A 10 mm motor drives a servo's gear train through this pinion. Heights are from the motor's front face; mm.

- Motor shaft 1.0 diameter, plain and round, ending at 3.4. The case deck reaches up to 1.3.
- 32,500 rpm; 1.3 mN m at stall, with frequent reversing. It must not slip on the shaft.
- Drives a 47-tooth steel wheel, module 0.2, 20 degrees, teeth shifted inward by 0.6 module, tip diameter 9.64, lying from 2.2 to 3.0.
- Centres 5.6, but moulded seats may bring the axes 0.05 closer. The mesh must still turn freely.
- Ratio 5.2:1.
- In-house hobbing starts at module 0.3; drawn sections are available.
- Needed: 1,000,000 a year.

Brass pinion rod is drawn with the nine teeth already on it, so each pinion only has to be drilled and parted. The rod needs its own die: standard teeth of module 0.2 measure 2.2 mm over the tips, these 2.34 mm. A broach then sizes the bore to 0.985 mm, a press fit on the 1 mm shaft.

The wheel is 0.8 mm wide, but I make the pinion 1.8 mm long: the extra length is grip on the shaft. It ends level with the shaft and stays 0.3 mm above the deck.

The tooth roots decide whether it runs. At standard depth, with the teeth shifted outward by 0.45 module, the root radius is 0.74 mm. The gap to the wheel's tips is then 5.6 - 4.82 - 0.74 = 0.04 mm, and axes 0.05 mm too close would jam. Roots 0.03 mm deeper give 0.07 mm. That still leaves 0.22 mm of brass over the bore, enough for a tooth force of 1.4 N.

CAD program (CadQuery, mm):

```python
"""Motor pinion. Its lower end is z = 0, 1.6 mm above the motor's front face."""

import math
import cadquery as cq

STAGE_1 = (0.2, 9, 47, 2.34, 9.64)
PRESSURE_ANGLE, SHIFT, BACKLASH, ROOT_FILLET = 20, 0.45, 0.02, 0.35  # pinions are shifted outward, wheels inward; shift and fillet in modules
MOTOR_EASE = 0.15  # in modules: the motor's pinion has deeper roots and the wheel it drives is shifted further in, so that their mesh never binds
BREAK = 0.1
SHAFT_PRESS = 0.015
MOTOR_SHAFT_D = 1.0
MOTOR_PINION_L = 1.8
MOTOR_PINION_BORE = MOTOR_SHAFT_D - SHAFT_PRESS


def polar(radius, angle):
    return radius * math.cos(angle), radius * math.sin(angle)


def root_d(module, teeth, shift):
    return module * (teeth - 2.5 + 2 * shift)


def half_tooth(radius, module, teeth, shift):
    """Half the angle that an involute tooth takes up at a radius; the flank is radial under the base circle."""
    alpha, pitch_r = math.radians(PRESSURE_ANGLE), module * teeth / 2
    roll = math.acos(min(1, pitch_r * math.cos(alpha) / radius))
    thickness = module * (math.pi / 2 + 2 * shift * math.tan(alpha)) - BACKLASH
    return thickness / (2 * pitch_r) + math.tan(alpha) - alpha - math.tan(roll) + roll


def tooth_gap(module, teeth, shift, tip_d, relief=0):
    """The outline of one tooth gap on +X, open to the outside and filleted at the root; relief deepens it, in modules."""
    root, rim, blend = root_d(module, teeth, shift) / 2 - relief * module, tip_d / 2 + module / 20, ROOT_FILLET * module
    foot = max(root + blend, module * teeth / 2 * math.cos(math.radians(PRESSURE_ANGLE)))
    gap = lambda r: polar(r, math.pi / teeth - half_tooth(r, module, teeth, shift))
    floor = gap(root + blend)[1] - blend
    half = (
        cq.Workplane("XY")
        .moveTo(root, 0)
        .lineTo(root, floor)
        .tangentArcPoint(gap(root + blend), relative=False)
    )
    if foot > root + blend:
        half = half.lineTo(*gap(foot))
    for middle, end in ((0.1, 0.3), (0.6, 1)):
        half = half.threePointArc(gap(foot + middle * (rim - foot)), gap(foot + end * (rim - foot)))
    return half.lineTo(rim + module, 0).mirrorX()


def turned(profile):
    """A solid turned about Z from the (diameter, z) corners of its half section."""
    return (
        cq.Workplane("XZ")
        .polyline([(d / 2, z) for d, z in profile])
        .close()
        .revolve(360, (0, 0, 0), (0, 1, 0))
    )


def motor_pinion_profile():
    tip = STAGE_1[3]
    return [(tip, 0), (tip, MOTOR_PINION_L - BREAK), (tip - 2 * BREAK, MOTOR_PINION_L)]


module, teeth, _, tip, _ = STAGE_1
part = turned([(MOTOR_PINION_BORE, 0), *motor_pinion_profile(), (MOTOR_PINION_BORE, MOTOR_PINION_L)])
gap = tooth_gap(module, teeth, SHIFT, tip, MOTOR_EASE).extrude(MOTOR_PINION_L)
for k in range(teeth):
    part = part.cut(gap.rotate((0, 0, 0), (0, 0, 1), (k + 0.5) * 360 / teeth))

result = part
```
